A 5.95 mm ground stainless rod slides 4.5 mm each way in a gripper's cylinder, four cycles a second. This part is its upper bearing.
- Housing, measured down from its upper face: a recess 14.2 mm in diameter and 1.05 mm deep, then a 10 mm pocket to a depth of 9.8 mm.
- A rod seal 3 mm high lies at the pocket's bottom and needs its room.
- The cylinder head covers the upper face and leaves an opening about 11 mm across round the rod.
- Side load from the rod: up to 96 N for a moment, when one jaw takes all the force.
- The rod is greased once, at assembly.
- The bore must not shrink on fitting.
- Yearly need: 3,000.

The load is small and grease is applied only once, so a plain acetal bearing is enough: 96 / (6 × 6.5) = 2.5 MPa. I turn it from rod and ream the 6 mm bore in the same chucking, so bore and outside share an axis. The rod has 0.05 mm of play.

A press fit would close the bore. The barrel is therefore 9.95 mm, a slip fit in the 10 mm pocket, and a flange keeps the sleeve in place instead. The flange is 14 mm across and 1 mm thick. It lies in its recess under the cylinder head, whose opening is too small to let it out.

The overall length of 6.5 mm leaves 3.3 mm at the pocket's bottom for the 3 mm seal. Small chamfers ease the barrel into the pocket and the rod into the bore's upper end.

The model, in OpenSCAD:

```openscad
// Rod sleeve. The rod's bearing: a slip fit, so that its bore keeps its size, with its flange trapped under the head.
//
// z runs up from the barrel's lower end; the housing's upper face, from which the brief measures down, is at z = SLEEVE_L.

$fn = 96;

RUNNING = 0.05;
EDGE = 0.3;
ROD_D = 6;
CUP_OD = 10;
SLEEVE_L = 6.5;
SLEEVE_FLANGE_D = 14;
SLEEVE_FLANGE_H = 1;
SLEEVE_D = CUP_OD - RUNNING;

module sleeve() {
    rotate_extrude()
        polygon([
            [ROD_D / 2, 0],
            [SLEEVE_D / 2 - EDGE, 0],
            [SLEEVE_D / 2, EDGE],
            [SLEEVE_D / 2, SLEEVE_L - SLEEVE_FLANGE_H],
            [SLEEVE_FLANGE_D / 2, SLEEVE_L - SLEEVE_FLANGE_H],
            [SLEEVE_FLANGE_D / 2, SLEEVE_L],
            [ROD_D / 2 + EDGE, SLEEVE_L],
            [ROD_D / 2, SLEEVE_L - EDGE]
        ]);
}

sleeve();
```
